Please design the tie that joins each pair of feet under a robot floor track. Two long beams run side by side with 290 mm between their inner faces, and their long edges are rounded to 12 mm. Foot plates, 20 mm thick and 160 mm long, pass under the beams and end flush with those inner faces. The beams stand on them.

The levelling screws push up outboard of the guide rails, so every foot tries to roll its beam. In the robot's emergency stop that is a moment of 0.9 kN m at either end of your part, bending it in the vertical plane.

A 5 mm floor sheet lies across the top, with its underside 50 mm above the undersides of the foot plates. Nothing may hang below the foot plates. The whole frame is welded, then stress-relieved in a furnace. Quantity: 300 a year.

I have 50 mm of height and a pure bending job, so a rectangular box section laid flat suits: 100 x 50 x 6 in S235, sawn to 290 mm and bevelled at the ends. It fills the height exactly. Its lower 20 mm meets the edges of the foot plates, and its upper part meets the beams above their rounded edges, so the weld at each end ties all three together.

The section modulus is about 24,000 mm³. The moment of 0.9 kN m then gives roughly 40 MPa, well below the 235 MPa yield, which leaves margin for the welds at the ends. The 100 mm width stays inside the 160 mm of the foot plates, so there is room for a bead on both sides.

The bevels are there for the welds. The moment passes through the top and bottom walls, and on square ends a 5 mm fillet would stand 5 mm up into the floor sheet's place, and a bead underneath would hang below the foot plates. Ground flush, either would leave almost no weld. Both ends therefore have a bevel of 5 mm x 45° along the top and bottom edges, so that these beads can be ground flush, the top ones before the floor sheet goes in. With 40 MPa in the 6 mm wall, a 5 mm bead then carries about 48 MPa.

Once welded in, the box is closed at both ends. An 8 mm hole in the middle of the underside lets the air out during welding and in the furnace.

The model, in CadQuery:

```python
"""Cross member."""

import cadquery as cq

CHANNEL = 290
CROSS_W, CROSS_H, CROSS_WALL, CROSS_R, VENT_D = 100, 50, 6, 9, 8
BEVEL = 5  # at 45 degrees, for the beads that are ground flush


def box_section(wide, high, wall, radius, length):
    outer = cq.Workplane("XY").box(length, wide, high).edges("|X").fillet(radius)
    inner = (
        cq.Workplane("XY")
        .box(length, wide - 2 * wall, high - 2 * wall)
        .edges("|X")
        .fillet(radius - wall)
    )
    return outer.cut(inner)


member = box_section(CROSS_W, CROSS_H, CROSS_WALL, CROSS_R, CHANNEL)

# A square bar set on its corner cuts the bevel along each top and bottom edge of the ends
bars = (
    cq.Workplane("XZ")
    .rarray(CHANNEL, CROSS_H, 2, 2)
    .polygon(4, 2 * BEVEL)
    .extrude(CROSS_W, both=True)
)
member = member.cut(bars)

vent = (
    cq.Workplane("XY", origin=(0, 0, -CROSS_H / 2))
    .circle(VENT_D / 2)
    .extrude(2 * CROSS_WALL)
)
member = member.cut(vent)

result = member
```
